This is the top half of a folding quadcopter's body. It covers the electronics and closes four arm hinges. Datum: midway between the four hinges, at the height of the seam; y aft, z up, mm.

- Lower rim: y -46.5 to 64; half width 26 at y -13.5, 24.2 at 13, 26.6 at 26, 25.3 at 45, 22.4 at the tail. A nose plate, at z -4.5 to -3.3, runs on to y -63.9.
- Hinges: (±40.2, ±49.35), in housings 14.4 wide, swept 28.4°, each with a 3.55 bore 6 deep.
- 1.7 screws rise through the hinges, through posts 9.3 (front) or 9.9 (rear) inboard of them and 4.3 toward the waist, with tops at z -6, and at (±21.7, -22) and (±21.7, 24), where the seats are at z -1.9.
- Board top z 2.2: 10.6 button at (0, 11), 6 mm foam cube at (-12.5, 11.5). Leads reach z 10.
- Trim pegs, 1.6: (±21.2, 15), (±22, 38), (±10, 60.2).
- A detent spring in each housing, its top at z -2.65, has to be kept down 15.5 inboard of the hinge and 3.4 toward the waist.
- The battery slides in at the tail through a gap 38 wide in the lower rim, its top at z -3.1; the shell closes the gap above it.
- Propellers pass at z 16.

A rotor 35 outboard of each hinge takes 15 N. Yearly need: 100,000.

The shell has to hold four hinge tops in place and still be light, so it is an ABS moulding with 1.2 mm walls and its bosses inside.

A raised spine gives room for the leads over the board. Its top, 12.4 mm above the seam, stays under the propellers. The deck behind and beside it is lower.

At each hinge a 3.3 mm boss enters the 3.55 mm bore. The bores lie up to 127 mm apart, so the 0.25 mm of play lets all four enter although two mouldings never shrink quite alike. The screw pulls the boss down and supports the hinge from above. Matching bosses meet the other posts, all with 1.3 mm pilot holes.

A guide tube with an 11 mm bore takes the button. Beside it a pocket grips the foam, and a rib in the pocket presses it down by 0.6 mm. Small lugs inside the rim locate the shell before the screws go in.

CAD program (CadQuery, mm):

```python
"""Upper shell. The seam lies at z = 24 here, so the brief's heights are 24 less; x and y are the same."""

import math
import cadquery as cq

WALL = 1.2  # body shells
THIN = 1.0  # pods, ribs and small housings
DRAFT = 0.7  # degrees, on ribs, bosses and pins
SLOPE = math.tan(math.radians(DRAFT))
STEEP = math.tan(math.radians(1.2))  # on long slim pins
BIG_PILOT = 1.3
BIG_BOSS = 3.8
ROTOR_X, ROTOR_Y = 71, 66
SWEEP = 28.4  # an open arm's angle from the cross axis
ARM = 35  # pivot to rotor
FOLD_FRONT, FOLD_REAR = 117, 121
CORNERS = {"front left": (1, -1), "rear left": (1, 1), "rear right": (-1, 1), "front right": (-1, -1)}
SEAM = 24
VISOR = 19.5
BROW = 29.4
NOSE = -65.3
TAIL = 64
HOOD = [(17.6, NOSE, 1), (24, -55, 2), (25.6, -46, 6), (26, -13.5, 0.8), (21.3, -3.5, 0.8), (17.8, 25, 20), (14.6, 47.5, 0.8), (3, 60, 1)]
RIDGE = [(14.5, -58, 1), (19.6, -52, 2), (21.6, -45, 6), (22.6, -15, 0.8), (17.6, -8.5, 0.8), (14.4, 24, 20), (10.2, 42.5, 0.8), (1.5, 53, 1)]  # the hood's chamfers, carried on up to RIDGE_Z
HIPS = [(21, -20, 1), (25, -11.6, 1), (24.2, 13, 6), (26.6, 26, 5), (25.3, 45, 20), (22.4, TAIL, 3)]
WAIST = [(20, -20, 1), (23.2, -9.5, 1), (22.7, 10, 6), (26.3, 26, 5), (25.1, 45, 20), (22.3, TAIL - 0.1, 3)]
LEDGE = (25, 26.5)  # heights between which the waist steps in
RIDGE_Z = 38
HOOD_SPINE = [(-72, 31.3), (-55, 34), (-38, 35.6), (-15, 36.4), (11, 36), (30, 34.9), (45, 33.4), (51, 31.9), (57, 28.6), (66, 22)]
DECK_SPINE = [(-24, 31.6), (0, 32), (25, 31.8), (45, 30.7), (57, 29.6), (70, 28.2)]
HOOD_CAMBER, DECK_CAMBER = 92, 90  # radii across
TRIM_PEGS, PEG_D = [(21.2, 15), (22, 38), (10, 60.2)], 1.6
BUTTON_Y = 11
BUTTON_D = 10.6
BUTTON_SEAT, BUTTON_PLAY = 29, 0.35  # the end of its guide tube, and the play over its barbs, so that no stack of tolerances holds the switch down
BUTTON_CATCH = BUTTON_SEAT - BUTTON_PLAY
BODY_POSTS = [(21.7, -22), (21.7, 24)]
LUGS = [(24.6, -28), (22.7, 54)]  # inside of the wall, where the upper shell's lugs locate it
SHOULDER_HALF, SHOULDER_BOTTOM, SHOULDER_TOP = 7.2, 13.8, 26.5
SHOULDER = [(-24, -SHOULDER_HALF, 1.5), (3.4, -SHOULDER_HALF, 2.5), (7, -3.9, 2), (7, 3.9, 2), (3.4, SHOULDER_HALF, 2.5), (-24, SHOULDER_HALF, 1.5)]
SHOULDER_T = 1.6  # its floor, which ties the open arm's stop to the journal
SHOULDER_FLOOR = SHOULDER_BOTTOM + SHOULDER_T
JOURNAL_D = 5.3
SPIGOT_D = 3.3
POST_SPLIT = 18
STOP_D, STOP_Y = 4.2, 4.3  # the screw post that a folded arm meets
DETENT_TURN = FOLD_FRONT / 2 - 91  # degrees, from the open arm's line to the detent spring
DETENT_H = 5.7
DETENT_BACK = -6
DETENT_LUG = -15.9
DETENT_SEAT = SHOULDER_FLOOR + 0.25  # so that the finger swings clear of the floor
ARM_HALF = 4.2
BAROMETER_FOAM = (6, 6, 6)
FOAM_CORNER = 1
PACK_HALF = 18.7
BAY_TOP = 21
TRAY_T = 1.1
BOARD_T = 1
BOARD_Z = 25.2
BAROMETER = (-12.5, 11.5)


def both_sides(half):
    """A whole outline from its +x half."""
    return [*half, *((-x, y, r) for x, y, r in reversed(half))]


def pairs(*spots):
    """Each spot and its mirror image across the centre line."""
    return [(side * x, y) for x, y in spots for side in (1, -1)]


def oblong(x0, x1, y0, y1, r=0):
    (x0, x1), (y0, y1) = sorted((x0, x1)), sorted((y0, y1))
    return [(x0, y0, r), (x1, y0, r), (x1, y1, r), (x0, y1, r)]


def outline(corners, z, inset=0):
    """The closed line through corners (x, y, radius), anticlockwise, at height z and moved inward by inset."""
    points, ends, edges = [cq.Vector(x, y, z) for x, y, _ in corners], [], []
    for k, point in enumerate(points):
        a, b = (point - points[k - 1]).normalized(), (points[(k + 1) % len(points)] - point).normalized()
        turn = math.atan2(a.cross(b).z, a.dot(b))
        inward = cq.Vector(0, 0, 1).cross(a + b).normalized()
        corner = point + inward * (inset / math.cos(turn / 2))
        radius = corners[k][2] and max(corners[k][2] - math.copysign(1, turn) * inset, 0.3)
        run = radius * abs(math.tan(turn / 2))
        ends.append((corner - a * run, corner + inward * math.copysign(radius / math.cos(turn / 2) - radius, turn), corner + b * run))
    for k, (start, middle, end) in enumerate(ends):
        if corners[k][2]:
            edges.append(cq.Edge.makeThreePointArc(start, middle, end))
        edges.append(cq.Edge.makeLine(end, ends[(k + 1) % len(ends)][0]))
    return cq.Wire.assembleEdges(edges)


def loft(*wires):
    return cq.Workplane(obj=cq.Solid.makeLoft(list(wires), True))


def stack(corners, *levels):
    """A loft of one outline through levels (z, inset): draft and chamfers in one feature."""
    return loft(*(outline(corners, z, inset) for z, inset in levels))


def rib(corners, root, tip):
    """A drafted rib or pocket that has its outline at the tip and grows toward the root."""
    return stack(corners, (root, -SLOPE * abs(tip - root)), (tip, 0))


def pin(x, y, d, root, tip, slope=SLOPE):
    """A drafted boss or core pin, d across at its tip."""
    length = abs(tip - root)
    return cq.Workplane(obj=cq.Solid.makeCone(d / 2 + slope * length, d / 2, length, cq.Vector(x, y, root), cq.Vector(0, 0, tip - root)))


def spigot(x, y, d, root, tip, lead=0.3):
    """A drafted post with a lead-in at its tip."""
    neck = tip - math.copysign(lead, tip - root)
    return pin(x, y, d, root, neck).union(pin(x, y, d - 2 * lead, neck, tip, slope=1))


def rod(x, y, d, z0, z1):
    return cq.Workplane(origin=(x, y, z0)).circle(d / 2).extrude(z1 - z0)


def pilot(x, y, d, mouth, end):
    """A screw's drafted pilot hole, with its lead-in."""
    hole = pin(x, y, d - 2 * STEEP * (abs(end - mouth) - 2.5), mouth, end, STEEP)
    return hole.union(pin(x, y, d, mouth, mouth + math.copysign(0.3, end - mouth), slope=0.5))


def group(*shapes):
    """Several shapes on one workplane, to be joined or cut together."""
    return cq.Workplane().newObject([solid for shape in shapes for solid in shape.solids().vals()])


def crown(spine, camber, lift=0):
    """All that lies under an arc of radius camber, swept along the spine (y, z)."""
    half = 32
    sag = camber - math.sqrt(camber**2 - half**2)
    top = [cq.Vector(-half, y, z + lift - sag) for y, z in spine]
    path = cq.Edge.makeSpline(top)
    arc = cq.Edge.makeThreePointArc(top[0], top[0] + cq.Vector(half, 0, sag), top[0] + cq.Vector(2 * half, 0, 0))
    along = [path.positionAt(i / 24) for i in range(25)]
    across = [arc.positionAt(j / 8) - top[0] for j in range(9)]
    skin = cq.Face.makeSplineApprox([[p + q for q in across] for p in along], tol=1e-3)
    return cq.Workplane(obj=cq.Solid.extrudeLinear(skin, cq.Vector(0, 0, -40)))


def roof(spine, camber, x, y):
    """The height of a crown over x, y."""
    (y0, z0), (y1, z1) = next((a, b) for a, b in zip(spine, spine[1:]) if y <= b[0])
    return z0 + (z1 - z0) * (y - y0) / (y1 - y0) - x * x / (2 * camber)


def deck(x, y):
    return roof(DECK_SPINE, DECK_CAMBER, x, y)


def hood(x, y):
    return roof(HOOD_SPINE, HOOD_CAMBER, x, y)


def polar(r, degrees):
    return r * math.cos(math.radians(degrees)), r * math.sin(math.radians(degrees))


def heading(corner):
    sx, sy = corner
    return sy * SWEEP if sx > 0 else 180 - sy * SWEEP


def hand(corner):
    """1 where the arm folds anticlockwise and the propeller turns clockwise, seen from above; else -1."""
    return -corner[0] * corner[1]


def fold(corner):
    return FOLD_FRONT if corner[1] < 0 else FOLD_REAR


def at_rotor(corner):
    return cq.Location(cq.Vector(corner[0] * ROTOR_X, corner[1] * ROTOR_Y, 0), cq.Vector(0, 0, 1), heading(corner))


def at_pivot(corner):
    return at_rotor(corner) * cq.Location(cq.Vector(-ARM, 0, 0))


def from_pivot(corner, x, y):
    """The place in plan of a point in the shoulder's frame."""
    return (at_pivot(corner) * cq.Location(cq.Vector(x, y, 0))).toTuple()[0][:2]


def on_shoulder(shape, corner):
    handed = shape if hand(corner) > 0 else shape.mirror("XZ")
    return cq.Workplane(obj=handed.val().moved(at_pivot(corner)))


def on_shoulders(shape):
    return [on_shoulder(shape, corner) for corner in CORNERS.values()]


def at_detent(shape):
    """From the detent's frame to the shoulder's."""
    return shape.rotate((0, 0, 0), (0, 0, 1), DETENT_TURN)


def stop_post(corner):
    """Where the post stands that the arm's flank meets when it is folded."""
    nx, ny = polar(1, fold(corner) + 90)
    return (ARM_HALF + STOP_D / 2 - STOP_Y * ny) / nx, STOP_Y


def shoulder_screws():
    """The pivot and the stop post of each shoulder in turn, in plan."""
    return [from_pivot(c, x, hand(c) * y) for c in CORNERS.values() for x, y in ((0, 0), stop_post(c))]


def hood_form(wall=0):
    """The nose and the raised spine, or the room in them behind a wall."""
    plan, drop = both_sides(HOOD), wall * 0.3
    sides = loft(
        outline(plan, VISOR - wall, wall - 0.1 if wall else 0.1),
        outline(plan, SEAM, wall),
        outline(plan, BROW - drop, wall + 0.1),
        outline(both_sides(RIDGE), RIDGE_Z - drop, wall),
    )
    return sides.intersect(crown(HOOD_SPINE, HOOD_CAMBER, -wall))


def deck_form(wall=0):
    """The waist and the low rear deck, or the room in them behind a wall."""
    hips, waist, drop = both_sides(HIPS), both_sides(WAIST), wall * 0.4
    sides = loft(
        outline(hips, SEAM - wall, wall),
        outline(hips, LEDGE[0] - drop, wall + 0.03),
        outline(waist, LEDGE[1] - drop, wall),
        outline(waist, 36, wall + 0.25),
    )
    return sides.intersect(crown(DECK_SPINE, DECK_CAMBER, -wall))


def visor_end(clear):
    """All that lies behind the front faces of the front shoulders, in plan."""
    (ax, ay), (bx, by) = (from_pivot(CORNERS["front left"], x, -SHOULDER_HALF - clear) for x in (-22, 0))
    return [(-bx, by, 0), (-ax, ay, 0), (ax, ay, 0), (bx, by, 0), (bx, 80, 0), (-bx, 80, 0)]


def button_form(clear=0):
    """The button's round, with the tab that keeps it from turning."""
    tab = oblong(-1.1 - clear, 1.1 + clear, BUTTON_Y, BUTTON_Y + BUTTON_D / 2 + 1.2 + clear, 0.4)
    return pin(0, BUTTON_Y, BUTTON_D + 2 * clear, BUTTON_CATCH, RIDGE_Z).union(rib(tab, BUTTON_CATCH, RIDGE_Z))


def foam_pocket():
    """Grips the barometer's foam under the hood; the rib in it presses the foam on to the board."""
    (x, y), half, top = BAROMETER, BAROMETER_FOAM[0] / 2 - 0.15, BOARD_Z + BOARD_T + BAROMETER_FOAM[2] - 0.6
    plan, mouth = oblong(x - half, x + half, y - half, y + half, FOAM_CORNER), top - 2.6
    return (
        stack(plan, (mouth, -THIN), (RIDGE_Z, -THIN - 0.1))
        .cut(stack(plan, (mouth, -0.3), (mouth + 0.4, 0), (RIDGE_Z, 0.1)))
        .union(rib(oblong(x - half - 0.3, x + half + 0.3, y - 0.45, y + 0.45), RIDGE_Z, top))
        .intersect(hood_form(WALL / 2))
    )


def locating_lug(x, y):
    side, top = math.copysign(1, x), (BROW + 0.3 if y < 0 else deck(x, y) - 0.6)
    lug = rib(oblong(x - side * 1.4, x - side * 0.25, y - 0.5, y + 0.5), top, SEAM - 1.6)
    return lug.union(rib(oblong(x - side, x + side * 0.4, y - 0.45, y + 0.45), top - 0.3, SEAM + 0.1))


def make_upper_shell():
    cap = stack(SHOULDER, (SEAM, 0), (SEAM + 0.5, 0.02), (SHOULDER_TOP, 2))
    under_cap = stack(SHOULDER, (POST_SPLIT - 1, 0), (SEAM, 0), (SHOULDER_TOP - 0.5, 2))
    recess = stack(oblong(-24, 3, -4.4, 4.4, 2), (SEAM - 1, -0.7), (SHOULDER_TOP - WALL, 0.2))
    shell = (
        hood_form()
        .cut(stack(visor_end(0.15), (VISOR - 1, -0.1), (SEAM, 0)))
        .union(group(deck_form(), *on_shoulders(cap)))
        .cut(group(hood_form(WALL), deck_form(WALL), *on_shoulders(recess)))
    )
    # Tongue over the battery, lugs that locate the shell, pads on the detents, thrust faces and spigots at the pivots, upper halves of the stop posts,
    # screw bosses, the button's guide tube and the foam's pocket
    ceiling = SHOULDER_TOP - WALL + 0.1
    shell = shell.union(group(
        stack(oblong(-PACK_HALF, PACK_HALF, TAIL - WALL, TAIL), (BAY_TOP, 0.35), (BAY_TOP + 0.4, 0.06), (SEAM, 0.02)),
        *(locating_lug(x, y) for x, y in pairs(*LUGS)),
        *on_shoulders(at_detent(rib(oblong(DETENT_LUG, DETENT_LUG + 2, DETENT_BACK, DETENT_BACK + THIN), ceiling, DETENT_SEAT + DETENT_H + 0.1))),
        *on_shoulders(pin(0, 0, JOURNAL_D + 2.4, ceiling, SEAM).union(spigot(0, 0, SPIGOT_D, SEAM, POST_SPLIT + 0.05))),
        *(on_shoulder(pin(*stop_post(c), STOP_D - 0.2, ceiling, POST_SPLIT, STEEP).intersect(under_cap), c) for c in CORNERS.values()),
        *(pin(x, y, BIG_BOSS, (hood if y < 0 else deck)(x, y) - 0.65, BAY_TOP + TRAY_T) for x, y in pairs(*BODY_POSTS)),
        pin(0, BUTTON_Y, BUTTON_D + 2.5, hood(0, BUTTON_Y) - 0.8, BUTTON_SEAT),
        foam_pocket(),
    ))
    # Pilot holes, the button's opening and holes for the trim's pegs
    return shell.cut(group(
        *(pilot(x, y, BIG_PILOT, POST_SPLIT, SHOULDER_TOP - WALL) for x, y in shoulder_screws()),
        *(pilot(x, y, BIG_PILOT, BAY_TOP + TRAY_T, (hood if y < 0 else deck)(x, y) - 1.6) for x, y in pairs(*BODY_POSTS)),
        button_form(0.2),
        *(rod(x, y, PEG_D + 0.1, deck(x, y) - 2, deck(x, y) + 1) for x, y in pairs(*TRIM_PEGS)),
    ))


result = make_upper_shell()
```
